Two parallel shafts in a robot's lift, 320 mm apart and 135 mm above the floor, must turn together through 140 degrees, and a rod on each side couples them. Its pins sit on 60 mm cranks and start 56.4 mm ahead of and 20.5 mm above each shaft, swing over the top and end as far behind; they run in bushes 23 mm outside, with 17 mm between washers for the rod, a 1.5 mm bush flange and some play. Sleeves 36 mm across sit on the shafts in the rod's plane, and a motor between them, 180 mm ahead of the rear shaft, tops out at 150 mm above the floor and can rise 10.6 more, with its rubber buffer squeezed. On the right a second motor stands behind the rear shaft, at the same height, with its front 80 mm from the shaft's axis; the cranks can overrun by 5 degrees before they meet a hard stop. The pair pulls up to 9.2 kN, at the bottom of the stroke with the load 290 mm ahead of the lift's middle, which one rod may have to take alone; 4,000 are made yearly.

At both ends of the stroke the eyes are only 155.5 mm above the floor. A straight bar 22 deep would reach down to 144.5 and hit both the motor and the sleeves, which top out at 153. So the rod is arched: its middle runs 10 to 32 mm above the line of the eyes. The underside is then at 165.5, which leaves 4.9 over the motor at its highest. But if the cranks overrun to the hard stop, the eyes sink to 135 + 60 × sin 15° = 150.5 and the underside to 160.5, and the motor at its highest, 160.6, touches it. The rod as drawn fails there: TIE_RISE must go from 22 to 26, which leaves 3.9. The rear eye comes within 5 mm of the motor behind it at the end of the stroke, and within 3 if the cranks overrun, so the eyes can't grow much.

The arch puts the pull 21 mm off the section's middle. With 22 x 15 mm, 9.2 kN gives 28 MPa of tension and 9,200 × 21 / 1,210 = 160 MPa of bending. S355 carries that nearly twice over. With the arch 4 mm higher the pull is 25 mm off the middle, and the bending 9,200 × 25 / 1,210 = 190 MPa; with the tension that makes 218, which S355 still carries 1.6 times over.

The outline is laser-cut from plate. Both sides are faced to 15, which with the bush flange leaves 0.5 mm of play between the washers. The eyes are 38 across and bored to 23 at 320 mm, because an error in that distance would set the two shafts against each other.

CAD program (build123d, mm):

```python
"""Tie rod. The origin is the middle of one eye, on the face away from the bush's flange; x runs to the other eye, y up and z across the robot."""

from math import radians, tan
from build123d import *

BUSH_WALL = 1.5
SHAFTS_X = (140, -180)
LINK_T = 15
PIN_D = 20
EYE_R = 19
TIE_RISE = 22
LOW = (Align.CENTER, Align.CENTER, Align.MIN)
CUT = Mode.SUBTRACT


def slope(angle):
    return tan(radians(angle))


def polygon(points, radius=0):
    area = sum(a[0] * b[1] - a[1] * b[0] for a, b in zip(points, points[1:] + points[:1]))
    with BuildSketch() as s:
        Polygon(*(points if area > 0 else points[::-1]), align=None)
        if radius:
            fillet(s.vertices(), radius)
    return s.sketch


def pad(sketch, start, end, taper=0, mode=Mode.ADD, on=Plane.XY):
    """Extrudes a sketch between two levels of a plane; with taper it narrows toward the end."""
    faces = [on.offset(start) * (f if f.normal_at().Z * (end - start) > 0 else -f) for f in sketch.faces()]
    return extrude(faces, amount=abs(end - start), taper=taper, mode=mode)


def posts(places, d, start, end, taper=0, mode=Mode.ADD, on=Plane.XY):
    """Round bosses between two levels of a plane, d across at their end."""
    root = d + 2 * abs(end - start) * slope(taper)
    with Locations(*(on.location * Location((*p, start), (0 if end > start else 180, 0, 0)) for p in places)):
        if taper:
            return Cone(root / 2, d / 2, abs(end - start), align=LOW, mode=mode)
        return Cylinder(d / 2, abs(end - start), align=LOW, mode=mode)


def holes(places, d, start, end, on=Plane.XY):
    posts(places, d, start, end, mode=CUT, on=on)


def bored(at, d, start, end, lead=0.8, on=Plane.XY):
    """A bore with a lead-in at its start."""
    holes(at, d, start, end, on)
    posts(at, d, start, start + (lead if end > start else -lead), 45, CUT, on)


TIE_EYES = [(0, 0), (SHAFTS_X[0] - SHAFTS_X[1], 0)]


def tie_plan():
    """Arched, to pass over the drive motors and the shafts."""
    span = TIE_EYES[1][0]
    with BuildSketch() as s:
        add(polygon([(0, -13), (36, TIE_RISE - 12), (span - 36, TIE_RISE - 12), (span, -13), (span, 14), (span - 30, TIE_RISE + 10), (30, TIE_RISE + 10), (0, 14)]))
        with Locations(*TIE_EYES):
            Circle(EYE_R)
        fillet(s.vertices().filter_by_position(Axis.X, 1, span - 1), 10)
    return s.sketch


with BuildPart() as p:
    pad(tie_plan(), 0, LINK_T)
    bored(TIE_EYES, PIN_D + 2 * BUSH_WALL, LINK_T, 0)

result = p.part
```
